- Top lid of a pool cleaner. It opens by 100 degrees over the filter and carries the water outlet.
- Datum: the hinge axis, at the rear. Distances run forward and up from it.
- Opening in the shell: 315 mm wide, from 257 mm ahead to 1 mm behind, with a ledge 2.6 mm under the surface. The lid continues the shell's curve, which lies 52.5 mm up at 80 mm ahead.
- Two hinge arms at x = ±64: pads 20.5 mm up, screws 42 and 90 mm ahead.
- Latch: seat 12 mm up, screws at x = ±44 (246 ahead) and ±55 (225 ahead).
- Water duct below: screws at x = ±37, 89 and 160 ahead, seats 17 mm under the surface.
- Outlet grille: oval, 90 x 56 x 2.8 mm, centred 48 mm ahead.
- A decorative panel, 2.5 mm thick, lies flush in the front middle; its raised boss is hollow, for the water. The panel is 198 mm wide at the lid's front edge and ends 89 mm ahead. Screws from below hold it at x = ±76 (235 ahead) and ±62 (180 ahead), in bosses of its own that end 13 mm under the surface.
- Load: 15 N upward from springs. Sun and chlorine.
- 20,000 a year.

This is the most sunlit piece, so it is ASA, which keeps its colour and toughness outdoors. A moulded shell 2.5 mm thick follows the double curve, and the curve itself makes it stiff enough for 15 N.

The lid is 314 mm wide and rests on the ledge along its sides and rear. In the middle it steps down, still 2.5 mm thick, so that the panel lies flush. A 54 x 112 mm opening there lets the water use the room in the panel's boss.

The outlet rises as an upright collar, whose top is tilted 7 degrees to the rear. A lip at its top leaves 86 x 52 mm open. The grille goes in from below and the water presses it against that lip, so its joint carries little. A 3 mm radius blends the collar into the skin.

Duct, latch and hinge arms all screw to bosses on the underside, so no screw shows from above. The bosses are drafted and stand in the opening direction, which lets the core form them without slides.

CAD program (build123d, mm):

```python
"""Lid. The front is toward -y and z points up; the hinge axis lies along x at y = 165, z = 194.5."""

from functools import cache
from math import atan, degrees, radians, tan
from build123d import *

WALL = 2.5
DRAFT = 0.7
LEAN = tan(radians(DRAFT))
FINE = 0.01  # draft of the pilot holes
SEAM = 0.3  # gap between neighbouring covers
LIE = 0.1  # gap under a cover that lies in a rebate
SMALL = 2.9
MEDIUM = 3.5
LARGE = 4.2
PILOT = {SMALL: 2.3, MEDIUM: 2.8, LARGE: 3.3}
BOSS = {SMALL: 6.4, MEDIUM: 7.4, LARGE: 8.8}
CLEAR = {SMALL: 3.3, MEDIUM: 3.9, LARGE: 4.6}
WIDEST_Y = -5
RIM = (157, -188.5, 162, 0.87, 0.98)
TOP = [(-215, 188, 6, 0.6), (-155, 210, 14, 0.7), (-95, 221, 20, 0.9), (-35, 232, 29, 0.3), (25, 244, 38, -0.2), (85, 247, 37, -0.2), (145, 224, 15, 0), (205, 183, -6, 0)]
PANEL = [(0, -176), (56, -171), (86, -153), (100, -123), (99, -90), (89, -51), (72, -6), (51, 42), (31, 67), (0, 76)]
LID_Y = -92
LEDGE = WALL + LIE
SEAT_DOWN = 13
HINGE_X = 64
ARM_TOP = 215
ARM_SCREWS_Y = (75, 123)
COWL_Y, COWL_HALF, COWL_L, COWL_Z, COWL_TILT, COWL_LIP, COWL_BLEND = 117, 48, 31, 248, -7, 5, 3
HUMP_Y = -4
PANEL_SCREWS, DUCT_SCREWS, LATCH_SCREWS = [(76, -70), (62, -15)], [(37, 5), (37, 76)], [(44, -81), (55, -60)]
TOWER_DOWN = 17
LATCH_BASE = 206.5


def both(points):
    """Points on the left, and their twins on the right."""
    return [(s * x, y) for x, y in points for s in (1, -1)]


def peg(d, z0, z1, at=(0, 0), lean=LEAN):
    """A round boss or core pin: d across at z0, drafted toward z1."""
    plane = Plane((*at, z0), x_dir=(1, 0, 0), z_dir=(0, 0, 1 if z1 > z0 else -1))
    h = abs(z1 - z0)
    return Solid.make_cone(d / 2, d / 2 - lean * h, h, plane) if lean else Solid.make_cylinder(d / 2, h, plane)


def rod(d, z0, z1, at=(0, 0)):
    return peg(d, z0, z1, at, 0)


def post(d, z0, z1, at=(0, 0)):
    """A boss that is d across at its tip z0 and grows toward its root z1."""
    return peg(d, z0, z1, at, -LEAN)


def pilot(size, mouth, end, at=(0, 0)):
    """The cored hole for a thread-forming screw, at its size half way down."""
    return peg(PILOT[size] + FINE * abs(end - mouth), mouth, end, at, FINE)


def block(x0, x1, y0, y1, z0, z1):
    return Solid.make_box(abs(x1 - x0), abs(y1 - y0), abs(z1 - z0), Plane((min(x0, x1), min(y0, y1), min(z0, z1))))


def oblong(z, x0, x1, y0, y1, r):
    with BuildSketch(Plane.XY.offset(z)) as sketch:
        with Locations(((x0 + x1) / 2, (y0 + y1) / 2)):
            RectangleRounded(x1 - x0, y1 - y0, r)
    return sketch.sketch.face().outer_wire()


def drafted(wire, z0, z1, lean):
    """An outline that lies at z0, drawn to z1 with draft."""
    face, way = Face(wire), Vector(0, 0, z1 - z0)
    if face.normal_at().Z * way.Z < 0:
        face = -face
    return Solid.extrude_taper(face, way, degrees(atan(lean))) if lean else Solid.extrude(face, way)


def pad(w, l, r, z0, z1, at=(0, 0), lean=LEAN):
    """A rounded block or pocket: w by l at z0, drafted toward z1."""
    if lean < 0:
        k = -lean * abs(z1 - z0)
        return pad(w + 2 * k, l + 2 * k, r + k, z1, z0, at, -lean)
    x, y = at
    return drafted(oblong(z0, x - w / 2, x + w / 2, y - l / 2, y + l / 2, r), z0, z1, lean)


def quarter(x, y0, y1, full, z):
    """A full, rounded corner from (0, y0) to (x, y1)."""
    return Edge.make_bezier((0, y0, z), (x * full, y0, z), (x, y1 + (y0 - y1) * full, z), (x, y1, z))


def plan(z, half, front, rear, front_full, rear_full, nose=None, tail=None):
    """A closed, symmetric outline; nose and tail are the lengths of its rounded ends."""
    y0, y1 = (front + nose, rear - tail) if nose else (WIDEST_Y, WIDEST_Y)
    edges = []
    for x in (half, -half):
        edges += [quarter(x, front, y0, front_full, z), quarter(x, rear, y1, rear_full, z)]
        if y1 > y0 + 0.01:
            edges.append(Edge.make_line((x, y0, z), (x, y1, z)))
    return Wire(edges)


def prism(wire, height=200):
    return Solid.extrude(Face(wire), (0, 0, height))


def bow(half, y0, y1, flat):
    """Control points (x, y) of a curve from y1 at both ends to y0 in the middle; flat is its share of the fourth power."""
    return [(half * k / 2, y0 + (y1 - y0) * ((1 - flat) * a + flat * b)) for k, a, b in zip(range(-2, 3), (1, 0, -1 / 3, 0, 1), (1, -1, 1, -1, 1))]


@cache
def skin():
    sections, reach = [], 180
    for y, crown, drop, flat in TOP:
        square, fourth = (1 - flat) * (reach / 160) ** 2, flat * (reach / 160) ** 4
        points = [(x, y, z) for x, z in bow(reach, crown, crown - drop * (square + fourth), fourth / (square + fourth))]
        sides = Wire.make_polygon([points[-1], (reach, y, 60), (-reach, y, 60), points[0]], close=False)
        sections.append(Wire([Edge.make_bezier(*points), *sides.edges()]))
    return Solid.make_loft(sections)


def under(depth):
    """All that lies more than depth below the top."""
    return Pos(0, 0, -depth) * skin()


@cache
def top_at(x, y):
    """The point of the top over (x, y), and its normal."""
    return max(skin().find_intersection_points(Axis((x, y, 0), (0, 0, 1))), key=lambda hit: hit[0].Z)


def top_z(x, y):
    return round(top_at(x, y)[0].Z, 1)


def rim_field(grow, behind=0):
    half, front, rear, a, b = RIM
    return prism(plan(120, half + grow, front - grow, rear + max(grow, behind), a, b))


def panel_field(grow):
    loop = [Vector(x, y, 120) for x, y in PANEL + [(-x, y) for x, y in PANEL[-2:0:-1]]]
    ways = [((b - a).normalized() + (c - b).normalized()).normalized() for a, b, c in zip(loop[-1:] + loop, loop, loop[1:] + loop[:1])]
    return prism(Wire([Edge.make_spline([p + Vector(w.Y, -w.X) * grow for p, w in zip(loop, ways)], periodic=True)]))


def ahead(y):
    return block(-200, 200, -250, y, 100, 340)


def seat_z(at, down=SEAT_DOWN):
    return top_z(*at) - down


def hung(d, z, at, depth):
    """A boss from z up into the wall that lies at that depth under the top."""
    point, normal = top_at(*at)
    return post(d, z, 265, at).split(Plane(point - Vector(0, 0, depth), z_dir=normal), Keep.BOTTOM)


def cups(points, size, seat, depth):
    """Sockets in a plate at that depth, for the bosses of the cover above: their bodies, and what is cored out."""
    bodies = [hung(BOSS[size] + 5, seat(p) - WALL, p, depth) for p in points]
    return bodies, [s for p in points for s in (post(BOSS[size] + 0.5, seat(p), 262, p), rod(CLEAR[size], seat(p) - WALL - 1, seat(p) + 1, p))]


def bosses(points, size, seat, depth):
    """Screw bosses under a cover whose underside lies at that depth: their bodies and pilot holes."""
    return [hung(BOSS[size], seat(p), p, depth - 1) for p in points], [pilot(size, seat(p), top_z(*p) - depth, p) for p in points]


COWL = Pos(0, COWL_Y, COWL_Z) * Rot(COWL_TILT, 0, 0)


def cowl_outline(z, inset):
    half, length = COWL_HALF - inset, COWL_L - inset
    return plan(z, half, -length, length, 0.64, 0.64, length, length)


def cowl(inset, top):
    """The outlet's body, which stands upright under its tilted top."""
    foot = Pos(0, COWL_Y, COWL_Z - 40) * Rot(COWL_TILT, 0, 0) * cowl_outline(top, inset - 2.5)
    return Solid.make_loft([foot, COWL * cowl_outline(top, inset)], True)


def lid_room(depth=WALL):
    """What lies under the lid, which is sunk where the centre panel lies in it."""
    return under(depth) - (panel_field(SEAM + depth) - under(LEDGE + depth))


def arm_screws():
    return both([(HINGE_X, y) for y in ARM_SCREWS_Y])


def duct_seat(at):
    return seat_z(at, TOWER_DOWN)


sockets, socket_holes = cups(both(PANEL_SCREWS), MEDIUM, seat_z, LEDGE + 1)
groups = [bosses(both(DUCT_SCREWS[:1]), MEDIUM, duct_seat, LEDGE + WALL), bosses(both(DUCT_SCREWS[1:]), MEDIUM, duct_seat, WALL),
          bosses(both(LATCH_SCREWS), MEDIUM, lambda p: LATCH_BASE, LEDGE + WALL), bosses(arm_screws(), LARGE, lambda p: ARM_TOP, WALL)]
with BuildPart() as part:
    add(rim_field(0) - ahead(LID_Y + SEAM))
    add(under(0), mode=Mode.INTERSECT)
    add(cowl(0, 0))
    fillet(part.faces().sort_by(SortBy.AREA).filter_by(lambda face: face.inner_wires())[-1].inner_wires()[0].edges(), COWL_BLEND)
    add(panel_field(SEAM) - under(LEDGE), mode=Mode.SUBTRACT)
    add(lid_room(), mode=Mode.SUBTRACT)
    add([cowl(WALL, -WALL), cowl(COWL_LIP, 1)], mode=Mode.SUBTRACT)
    # Bosses for duct, latch and hinge, sockets for the panel, and the way into its hollow boss
    add(sockets + [s for bodies, _ in groups for s in bodies])
    add(socket_holes + [s for _, holes in groups for s in holes], mode=Mode.SUBTRACT)
    add(pad(54, 112, 26, 200, 270, (0, HUMP_Y - 4), 0), mode=Mode.SUBTRACT)

result = part.part
```
